- Needed: 200 a year, for the upper arm of an indoor bench robot.
- It encloses a toothed belt between the arm's plate and an outer cover, and leads a cable sleeve along the arm.
- Datum: the arm's face, and the motor's axis on it; the elbow's axis is 225 mm further along.
- Arm: four M3 threads, 10 mm either side of the centreline, 50 and 180 mm along.
- Cover: 23 mm above the face, 66 mm wide with round ends about both axes; ten 2.9 mm tapping screws, 27.5 mm off the centreline, every 56.25 mm from the motor's axis.
- Pinion: flanges ø48, from 4 to 22 mm up. The motor's ø48 boss rises 3.5 mm. Both slide ±2 mm along the arm to tighten the belt.
- Elbow's pulley: ø43.4, without flanges, from 5 to 21 mm up; it is fitted before this part.
- Sleeve: ø10, from just before the motor to the elbow, outside the belt's space, on the arm's back: the right-hand side, as one faces the cover with the elbow up.
- Load: handling only.

Handling is the only load, so a printed PETG shell will do: 291 mm long, with 3 mm walls and a 2.6 mm floor. It prints standing on that floor, open side up.

The cover's screws need bosses of 7.4 mm, which would come within 23.8 mm of the centreline, while the pinion's flanges reach 24. I therefore cut a belt way 49.4 mm wide through the bosses, which leaves 0.7 mm beside the flanges. At both ends the floor is open by the same width plus 4 mm, so the motor's boss can slide, and the shell can go on over the elbow's pulley.

The sleeve gets a duct along one side with a 10.4 mm way. The duct's underside leaves the bed at 45°, and the way has a 45° roof, so neither needs support inside. Four M3 screws through the floor hold the shell. The floor lies between arm and belt, so the shell goes on before the belt does. The belt is 3.8 mm thick and can't pass between the pinion's flanges and the bosses, so pinion and belt then go on together.

CAD program (CadQuery, mm):

```python
"""Arm cover spacer.

The origin lies on the axis of the arm's shoulder, and z runs along the arm: the motor's axis is at z = 80, the elbow's at z = 305.
The arm's face is at x = -52, with the cover toward -x; -y is the arm's back.
"""

import math
import cadquery as cq

UPPER_ARM = 305
J3_BELT_PITCH, J3_BELT_TEETH, J3_PULLEY_TEETH = 5, 118, 28
J3_BELT_CENTRES = J3_BELT_PITCH * (J3_BELT_TEETH - J3_PULLEY_TEETH) / 2
HARNESS_D = 10
TENSION_TRAVEL = 4
ARM_FACE_X = -52
ARM_W = 66
J3_MOTOR_Z = UPPER_ARM - J3_BELT_CENTRES
J3_MOUNT_BOSS = 48
COVER_X = (-83, -75)
COVER_WALL = 3
SPACER_FLOOR = 2.6
COVER_BOSS = 7.4
COVER_SCREW_Y = 27.5
BELT_WAY = J3_MOUNT_BOSS + 1.4
HARNESS_DUCT, HARNESS_AT, HARNESS_BORE, HARNESS_Z = [(-52, -32), (-65, -45), (-75, -45), (-75, -32)], (-68, -38), HARNESS_D + 0.4, (J3_MOTOR_Z - 6, UPPER_ARM)
SPACER_SCREWS = [(y, z) for y in (-10, 10) for z in (130, 260)]
SPACER_SCREW_HOLE = 3.4
COVER_SCREWS = [(side * COVER_SCREW_Y, J3_MOTOR_Z + k * J3_BELT_CENTRES / 4) for side in (-1, 1) for k in range(5)]
COVER_SCREW_PILOT, COVER_SCREW_DEPTH = 2.3, 10.5


def polar(radius, angle):
    return radius * math.cos(math.radians(angle)), radius * math.sin(math.radians(angle))


def lying_bore(at, ends, diameter):
    """A cable way, with a 45 degree roof toward -x, which prints without support."""
    radius, half = diameter / 2, diameter / 2 * math.tan(math.pi / 8)
    return (
        cq.Workplane("XY", origin=(*at, ends[0]))
        .moveTo(*polar(radius, 225))
        .threePointArc((radius, 0), polar(radius, 135))
        .lineTo(-radius, half)
        .lineTo(-radius, -half)
        .close()
        .extrude(ends[1] - ends[0])
    )


def racetrack(x, ends, width, depth):
    """A strip along z with round ends, extruded along x."""
    return (
        cq.Workplane("YZ", origin=(x, 0, sum(ends) / 2))
        .slot2D(ends[1] - ends[0] + width, width, 90)
        .extrude(depth)
    )


def cylinders(x, points, diameter, depth):
    """Round bosses or holes along x, at points (y, z)."""
    return cq.Workplane("YZ", origin=(x, 0, 0)).pushPoints(points).circle(diameter / 2).extrude(depth)


face, depth, ends = COVER_X[1], ARM_FACE_X - COVER_X[1], (J3_MOTOR_Z, UPPER_ARM)

# the harness runs up the back
duct = (
    cq.Workplane("XY", origin=(0, 0, HARNESS_Z[0]))
    .polyline(HARNESS_DUCT)
    .close()
    .extrude(HARNESS_Z[1] - HARNESS_Z[0])
    .edges("|Z")
    .edges("<Y")
    .fillet(5)
)

spacer = (
    racetrack(face, ends, ARM_W, depth)
    .union(duct)
    .cut(racetrack(face, ends, ARM_W - 2 * COVER_WALL, depth - SPACER_FLOOR))
    .union(cylinders(face, COVER_SCREWS, COVER_BOSS, depth))
    .cut(racetrack(face, ends, BELT_WAY, depth - SPACER_FLOOR))  # the bosses give way to belt and pinion
)
for z in ends:  # the elbow's pulley passes through the floor as the shell goes on, and the motor's boss slides in it
    spacer = spacer.cut(racetrack(ARM_FACE_X, (z - TENSION_TRAVEL / 2, z + TENSION_TRAVEL / 2), BELT_WAY, -SPACER_FLOOR))

spacer = (
    spacer.cut(lying_bore(HARNESS_AT, HARNESS_Z, HARNESS_BORE))
    .cut(cylinders(ARM_FACE_X - SPACER_FLOOR, SPACER_SCREWS, SPACER_SCREW_HOLE, SPACER_FLOOR))
    .cut(cylinders(face, COVER_SCREWS, COVER_SCREW_PILOT, COVER_SCREW_DEPTH))
)

result = spacer
```
